I need the rotating cover that joins a flat drone motor's magnet ring to its hub, and on which the propeller sits.

Zero is the top of the hub's flange, 31 mm across; heights are upward. The hub has a 12 mm pilot that ends at 2.3, and the propeller seats at 2.5, over 34 mm diameter. On a 23 mm circle the hub has eight M3 threads 45 degrees apart: alternate ones hold the propeller, and the other four are for your piece and must lie sunk under it.

The magnet ring is 88 outside and 85.2 inside, with its top at -6.5. The windings reach 78 diameter at -8. The fixed pod around the motor ends in a rim of 100 diameter at -7.5, and rain must not run in there.

Peak torque is 0.9 N m, at up to 2,900 rpm. People grip the edge when changing propellers. 240 a year.

Magnets, hub pilot and propeller must run true to one axis, so this is a turning. The underside with the magnets' seat and the pilot bore is cut in one chucking, then the top. Aluminium 6061 keeps it light.

The middle is 2.5 thick and 34 across on top, and is clamped between propeller and hub. From there a cone only about 1.2 mm thick slopes down and out over the windings. The magnet ring is bonded in a seat of 88.04 diameter behind a 1.5 mm lip. At 0.9 N m the bond carries just 0.9 / 0.044 = 20 N round its edge.

A thin rim runs out to 104, which overlaps the pod's 100 by 2 mm all round with 1.3 mm of height between them, so rain drips off outside. Edges of lip and rim are broken by 0.3 for fingers. Eight 3.4 mm holes pass the screws, and four are countersunk 6.9 wide to lie under the propeller.

The model, in build123d:

```python
"""Rotor bell. Heights here are 39.5 more than in the brief: the top of the hub's flange is z = 39.5."""

import math
from build123d import *

M3_CLEAR = 3.4
RING_R = (40.9, 42.6, 44)
RING_Z = (20, 33)
HUB_FLANGE = (31, 33, 39.5)
HUB_PILOT = 12
BELL_RIM, BELL_LIP, BELL_BREAK = (33.3, 34.4), (45.5, 29.5), 0.3  # heights of the rim; radius and height of the lip; the chamfer on their edges
BELL_TOP, BELL_R, BELL_HEAD = 42, 52, 6.72  # the bell's own screws lie sunk under the propeller, ISO 10642 M3
PROP_SCREW_R = 11.5
CLAMP_PLATE = (34, 1.5)
UP = (Align.CENTER, Align.CENTER, Align.MIN)
HERE = Location()


def circle_of(radius, count, start=0):
    return [(radius * math.cos(a), radius * math.sin(a)) for a in (math.radians(start + 360 * k / count) for k in range(count))]


def outline(points, plane=Plane.XZ):
    with BuildSketch(plane) as sketch:
        with BuildLine():
            Polyline(*points, close=True)
        make_face()
    return sketch.sketch


def post(d, z0, z1, *spots, on=HERE, mode=Mode.ADD):
    with Locations(*[on * Pos(x, y, z0) for x, y in spots or [(0, 0)]]):
        Cylinder(d / 2, z1 - z0, align=UP, mode=mode)


def bore(d, z0, z1, *spots, on=HERE):
    post(d, z0, z1, *spots, on=on, mode=Mode.SUBTRACT)


PROP_SCREWS = circle_of(PROP_SCREW_R, 4, 45)
BELL_SCREWS = circle_of(PROP_SCREW_R, 4)
BELL_PROFILE = [(HUB_PILOT / 2, BELL_TOP), (HUB_PILOT / 2, HUB_FLANGE[2]), (22.5, HUB_FLANGE[2]), (42.8, 35.6), (42.8, RING_Z[1]), (RING_R[2] + 0.02, RING_Z[1]), (RING_R[2] + 0.02, BELL_LIP[1] + 0.4),
                (RING_R[2] + 0.42, BELL_LIP[1]), (BELL_LIP[0] - BELL_BREAK, BELL_LIP[1]), (BELL_LIP[0], BELL_LIP[1] + BELL_BREAK), (BELL_LIP[0], BELL_RIM[0]),
                (BELL_R - BELL_BREAK, BELL_RIM[0]), (BELL_R, BELL_RIM[0] + BELL_BREAK), (BELL_R, BELL_RIM[1] - BELL_BREAK), (BELL_R - BELL_BREAK, BELL_RIM[1]),
                (48, 35.8), (22, 40.8), (CLAMP_PLATE[0] / 2 + 1.2, 40.8), (CLAMP_PLATE[0] / 2, BELL_TOP)]

with BuildPart() as bell:
    revolve(outline(BELL_PROFILE), Axis.Z)
    bore(M3_CLEAR, HUB_FLANGE[2], BELL_TOP, *PROP_SCREWS, *BELL_SCREWS)
    sunk = (BELL_HEAD + 0.2 - M3_CLEAR) / 2
    with Locations(*[(x, y, BELL_TOP - sunk) for x, y in BELL_SCREWS]):
        Cone(M3_CLEAR / 2, M3_CLEAR / 2 + sunk, sunk, align=UP, mode=Mode.SUBTRACT)

result = bell.part
```
